A wrap spring holds the valve in this actuator by gripping the inside of a fixed drum. Please design the drum. Heights are in mm from its seat, and angles run anticlockwise from one reference line, seen from above.

- Spring: 19.4 mm across when free, about 9.3 long. The drum must close it by 0.4 mm on the diameter.
- Housing: two posts with M4 threads, 15 mm from the drum's axis at 142° and -24°, tops at 0.
- Below: a turning flange, 20 across, with its top at -0.4.
- Above: a turning wheel, 28.8 across, with its underside at 9.1.
- Beside: a pinion 13.8 across, 18.9 mm away at -98°, and a shaft 8 across, 19.8 mm away at 182°. The shaft's own pinion, 13.2 across, starts at 9.1.

The valve's torque reaches the drum as up to 1.1 N m, in either direction. The spring slides in the bore whenever the drive runs, in grease, for 8,000 open-and-shut cycles. We build 5,000 actuators a year, each with one drum.

The drum is a plain ring with two ears, and its outside and bore run straight in one direction. That suits pressing and sintering in steel, with the 19 mm bore finished afterwards because it sets the spring's grip.

The nearer pinion comes within 12 mm of the axis. A 2 mm wall makes the drum 23 mm across and leaves 0.5 mm there. The wall is strong enough: 1.1 N m at 9.5 mm radius is 116 N, and carried by a strip 1.5 mm high under one coil it makes about 40 MPa.

The drum is 8.8 mm high. It covers nearly the whole spring and stays 0.3 mm below the wheel. The wheel also sweeps over the fixing screws, so their heads are countersunk; raised heads would hit it.

The ears are as high as the ring and follow the two posts. At 1.1 N m each screw has to resist only 1.1 / (2 x 0.015) = 37 N sideways.

The part in CadQuery (millimetres):

```python
"""Lock drum. Its seat is at z = 27.5, and its axis is the z axis."""

from math import acos, cos, degrees, radians, sin
import cadquery as cq

CLEAR = {3: 3.4, 4: 4.5, 6: 6.6}
SINK = {3: 6.8, 4: 9}
DRUM_D, DRUM_Z, DRUM_EAR_R, DRUM_SCREW_R, DRUM_SCREW_WAYS = (19, 23), (27.5, 36.3), 4.8, 15, (142, -24)  # the spring lock
DRUM_FILLET = 1.5


def polar(r, angle):
    return cq.Vector(r * cos(radians(angle)), r * sin(radians(angle)))


DRUM_EARS = [polar(DRUM_SCREW_R, a) for a in DRUM_SCREW_WAYS]


def drum_outline():
    r = DRUM_D[1] / 2
    fillet_r = r + DRUM_FILLET  # the fillets' centres, from the drum's axis
    ear_r = DRUM_EAR_R + DRUM_FILLET  # and from the ear's
    spread = degrees(acos((DRUM_SCREW_R**2 + fillet_r**2 - ear_r**2) / (2 * DRUM_SCREW_R * fillet_r)))

    def ear_end(way, side):
        ear = polar(DRUM_SCREW_R, way)
        return ear + (polar(fillet_r, way + side * spread) - ear) * (DRUM_EAR_R / ear_r)

    first, second = DRUM_SCREW_WAYS[1], DRUM_SCREW_WAYS[0]
    start = polar(r, first + spread)
    s = cq.Workplane("XY", origin=(0, 0, DRUM_Z[0])).moveTo(start.x, start.y)
    for a, b in ((first, second), (second, first + 360)):
        s = (
            s.threePointArc(polar(r, (a + b) / 2), polar(r, b - spread))
            .tangentArcPoint(ear_end(b, -1), relative=False)
            .threePointArc(polar(DRUM_SCREW_R + DRUM_EAR_R, b), ear_end(b, 1))
            .tangentArcPoint(polar(r, b + spread), relative=False)
        )
    return s.close()


height = DRUM_Z[1] - DRUM_Z[0]
bore = cq.Workplane("XY", origin=(0, 0, DRUM_Z[0])).circle(DRUM_D[0] / 2).extrude(height)

result = (
    drum_outline()
    .extrude(height)
    .cut(bore)
    .faces(">Z")
    .workplane(origin=(0, 0, 0))
    .pushPoints(DRUM_EARS)
    .cskHole(CLEAR[4], SINK[4], 90)
)
```
